A profile rail has to be mounted on a cold-formed square tube, whose wall is 8 mm thick and not flat enough for it. Design what goes between them.

Measure across from the column's centre line and up from the rail's lower end. The rail's centre is at 105 mm. The tube's face is flat out to 134 mm, and other parts keep inside 60 mm. The rail is 28 mm wide and 2,120 mm long, with 27 M8 screws of class 10.9, the first at 20 mm and then every 80 mm. The screws are 25 mm long and 14 mm of that stays in the rail. The rail's underside must lie 12 mm off the tube's face.

Each of the two carriage blocks on this rail is 98 mm long and can pull away from the column with 21 kN. Need: 60 a year.

What the rail lacks is a true face and enough thread. A long S235 bar gives both: it is welded to the tube and only then faced, so welding distortion is cut away over the full 2,120 mm.

The finished thickness is 12 mm, as the rail's height asks. The screws reach 25 - 14 = 11 mm into it, so their whole grip lies in the bar and doesn't depend on the tube's 8 mm wall.

A block is longer than the 80 mm screw pitch, so at least one screw always lies under it. If that one took the full pull, it would see 21,000 / 36.6 = 574 MPa, inside the 830 MPa proof stress of its class.

The bar is 40 mm wide, which leaves 6 mm beside the rail on each side. It covers 85 to 125 mm from the centre line, within the flat part of the face. The 27 threads are cut in the same milling job.

The part in build123d (millimetres):

```python
"""Rail pad: x runs up from the rail's lower end, z out from the tube's face; y = 0 is the rail's centre, 105 from the column's centre line."""

from build123d import *

def both(half, middle=0):
    return middle - half, middle + half


CENTRE = [(0, 0)]
RAIL_L = 2120
RAIL_SCREWS = [(20 + 80 * k, 0) for k in range(27)]
PAD_T = 12
RAIL_PAD_W = 40


def block(x, y, z, mode=Mode.ADD):
    with Locations((sum(x) / 2, sum(y) / 2, sum(z) / 2)):
        Box(abs(x[1] - x[0]), abs(y[1] - y[0]), abs(z[1] - z[0]), mode=mode)


def boss(d, z0, z1, at=CENTRE, on=Plane.XY, mode=Mode.ADD):
    with Locations(*[on.location * Pos(x, y, (z0 + z1) / 2) for x, y in at]):
        Cylinder(d / 2, abs(z1 - z0), mode=mode)


def holes(d, z0, z1, at=CENTRE, on=Plane.XY):
    boss(d, z0, z1, at, on, Mode.SUBTRACT)


with BuildPart() as p:
    block((0, RAIL_L), both(RAIL_PAD_W / 2), (0, PAD_T))
    holes(8, 0, PAD_T, RAIL_SCREWS)

result = p.part
```
